- Holds the upright pin on which a load arm turns, on top of a pillar.
- Heights are from this part's upper face, on the pillar's axis.
- Pin: 60.06 mm shank, bearing from z = 0 to −57, pressed in from above. Its 70 mm collar rests on the upper face; a nut 70 mm across pulls from z = −60.
- Pillar's ring: face at z = −20, 219 mm outside, 150 mm bore (up to 0.6 mm smaller after welding), eight M10 threads on a 190 mm circle, the first at 22.5°.
- The arm's hub, 168 mm across, turns 3 mm above the upper face. Screw heads are 16 mm wide and 10 mm high.
- Load: 9.9 kN sideways from any direction at z = +110; 3 kN down.
- 150 a year, for indoor use.

The pin's seat decides this part. The side load acts about 139 mm above the middle of the 57 mm on which the pin bears. Peak pressure is 6 × 1.37 kN m / (60 × 57²) plus 9,900 / (60 × 57), about 45 MPa, which S355 carries easily.

A flange alone would give the pin only 20 mm, so a boss runs down inside the pillar to z = −60. At 100 mm across it leaves a 20 mm wall round the press fit and a full face for the nut.

A 149.4 mm spigot, 8 mm deep, centres the cap and allows for a ring drawn in by welding. Spigot and pin seat are turned in one chucking, so the pin stands true to the pillar.

Eight 11 mm holes take the screws. Their heads begin 87 mm from the axis, 3 mm outside the turning hub.

CAD program (CadQuery, mm):

```python
"""Column cap."""

import cadquery as cq

COLUMN_D = 219
CAP_T = 20
CAP_REGISTER = 150
CAP_BOSS = 100
RING_SPIGOT = 8
CAP_SCREWS = 8
CAP_SCREWS_D = 190
KING_SHANK = 60
KING_SHANK_L = 60

spigot = CAP_REGISTER - 0.6  # room for what the ring's weld draws

section = [
    (KING_SHANK / 2, -KING_SHANK_L + 0.5),
    (KING_SHANK / 2 + 0.5, -KING_SHANK_L),
    (CAP_BOSS / 2 - 1, -KING_SHANK_L),
    (CAP_BOSS / 2, -KING_SHANK_L + 1),
    (CAP_BOSS / 2, -CAP_T - RING_SPIGOT),
    (spigot / 2 - 1, -CAP_T - RING_SPIGOT),
    (spigot / 2, -CAP_T - RING_SPIGOT + 1),
    (spigot / 2, -CAP_T),
    (COLUMN_D / 2 - 0.5, -CAP_T),
    (COLUMN_D / 2, -CAP_T + 0.5),
    (COLUMN_D / 2, -1),
    (COLUMN_D / 2 - 1, 0),
    (KING_SHANK / 2 + 1, 0),
    (KING_SHANK / 2, -1),
]

cap = (
    cq.Workplane("XZ")
    .polyline(section)
    .close()
    .revolve(360, (0, 0), (0, 1))
    .copyWorkplane(cq.Workplane("XY"))
    .polarArray(CAP_SCREWS_D / 2, 22.5, 360, CAP_SCREWS)
    .hole(11)
)

result = cap
```
